Design the part that the hand holds on a drawing tube's folding handle. It must carry 200 N, pulled straight out or along the tube, and fold at least 90 degrees to either side.

Take the pivot axis as datum, with its middle as zero. It lies parallel to the tube, 6 mm above an 18 mm wide rib. The mount has two lugs whose outer faces are 45 mm from the middle. Each has a 7.5 mm wide seat, open toward the rib, which widens to 9.5 mm between 37 and 40 mm from the middle. Between the lugs the mount's plate lies 3 mm above the rib; the lugs' tops are 6 mm above the axis.

The bow is laid in from the rib side before the mount is fixed. It will be used with bare hands, outdoors, in frost and sun. We need 50,000 a year.

One injection moulding in impact PP makes grip, legs and pins, so there is no separate axle. It parts in its middle plane.

The pins are 7 mm in diameter with 9 mm heads, 2 mm long, that lie in the wide part of the seats. Without heads, a pull along the tube would spread the legs and draw a pin out.

The grip is 16 x 10 mm with rounded edges. Two grooves in each face leave a 3 mm web, which avoids a thick section that would sink. A pull along the tube bears hardest on the corners; I estimate 23 MPa there, still to be tested.

The bow stands 50 mm from its axis, which leaves 37 mm for the fingers at the middle, though only about 25 mm over the lugs. Hubs of 11 mm clear the rib by 0.5 mm as the bow turns. Stepped cores hollow the hubs and pins.

The part in CadQuery (millimetres):

```python
"""Handle bow."""

import math
import cadquery as cq

BOW_L, BOW_OUT, BOW_W, BOW_T, BOW_EDGE, BOW_CORNER, BOW_ARC, HUB_D = 131, 50, 16, 10, 3, 13, 250, 11
GROOVE_W, GROOVE_AT = 2.6, 2.7
BASE_L = 90
BOW_WEB = 3
HUB_CORE = 5
PIN_CORE = 3
PIN_D, PIN_L, PLAY = 7, 7.5, 0.25
PIN_HEAD, PIN_HEAD_L = 9, 2  # heads in pockets of the lugs keep a lengthwise pull from spreading the bow
DRAFT, SHUT_DRAFT = 1.5, 3  # on the bow's sides, and on the flanks of its grooves


def rounded(corners):
    """A face through corners (x, y, radius)."""
    points = [corner[:2] for corner in corners]
    outline = cq.Sketch().polygon(points + points[:1])
    for x, y, radius in corners:
        if radius:
            outline = outline.vertices(cq.selectors.NearestToPointSelector((x, y, 0))).fillet(radius).reset()
    return outline


def hub_cores():
    """The two hollows that core out the bow's hubs and pins from outside."""
    hub = cq.Workplane("YZ", origin=(BASE_L / 2 + 3, 0, 0)).circle(HUB_CORE / 2).extrude(2 * BOW_W, taper=-1)
    pin = cq.Workplane("YZ", origin=(BASE_L / 2 - PIN_L + 2, 0, 0)).circle(PIN_CORE / 2).extrude(BOW_W, taper=-1)
    return hub.union(pin).mirror("YZ", (0, 0, 0), union=True)


leg, grip = (BOW_L - BOW_W) / 2, BOW_OUT - BOW_W / 2
shoulder, tip = BASE_L / 2 + PLAY, BASE_L / 2 - PIN_L
neck = tip + PIN_HEAD_L

# the corner arcs touch the legs at the height bend and the grip's arc at (bend_x, bend_y)
arc_y = grip - BOW_ARC
rise = math.sqrt((BOW_ARC - BOW_CORNER) ** 2 - (leg - BOW_CORNER) ** 2)
bend = arc_y + rise
bend_x = (leg - BOW_CORNER) * BOW_ARC / (BOW_ARC - BOW_CORNER)
bend_y = arc_y + rise * BOW_ARC / (BOW_ARC - BOW_CORNER)
path = (
    cq.Workplane("XY")
    .moveTo(leg, 0)
    .lineTo(leg, bend)
    .tangentArcPoint((bend_x, bend_y), relative=False)
    .threePointArc((0, grip), (-bend_x, bend_y))
    .tangentArcPoint((-leg, bend), relative=False)
    .lineTo(-leg, 0)
)

# upper half of the bow's section, from right to left
top = BOW_W / 2 - BOW_T / 2 * math.tan(math.radians(DRAFT))
mouth = GROOVE_W / 2
floor = mouth - (BOW_T - BOW_WEB) / 2 * math.tan(math.radians(SHUT_DRAFT))
upper = [(BOW_W / 2, 0, 0), (top, BOW_T / 2, BOW_EDGE)]
for at in (GROOVE_AT, -GROOVE_AT):
    upper += [(at + mouth, BOW_T / 2, 0), (at + floor, BOW_WEB / 2, 0),
              (at - floor, BOW_WEB / 2, 0), (at - mouth, BOW_T / 2, 0)]
upper.append((-top, BOW_T / 2, BOW_EDGE))
section = rounded(upper + [(-x, -y, radius) for x, y, radius in upper])

hubs = (
    cq.Workplane("XY")
    .placeSketch(
        rounded([(tip, 0, 0), (BOW_L / 2 + 0.2, 0, 0), (BOW_L / 2 + 0.2, HUB_D / 2, 1), (shoulder, HUB_D / 2, 0.5), (shoulder, PIN_D / 2, 0.5),
                 (neck, PIN_D / 2, 0.3), (neck, PIN_HEAD / 2, 0), (tip, PIN_HEAD / 2, 0.5)])
    )
    .revolve(360, (0, 0, 0), (1, 0, 0))
    .mirror("YZ", (0, 0, 0), union=True)
)

bow = (
    cq.Workplane("XZ", origin=(leg, 0, 0))
    .placeSketch(section)
    .sweep(path)
    .union(hubs)
    .cut(hub_cores())
)

result = bow
```
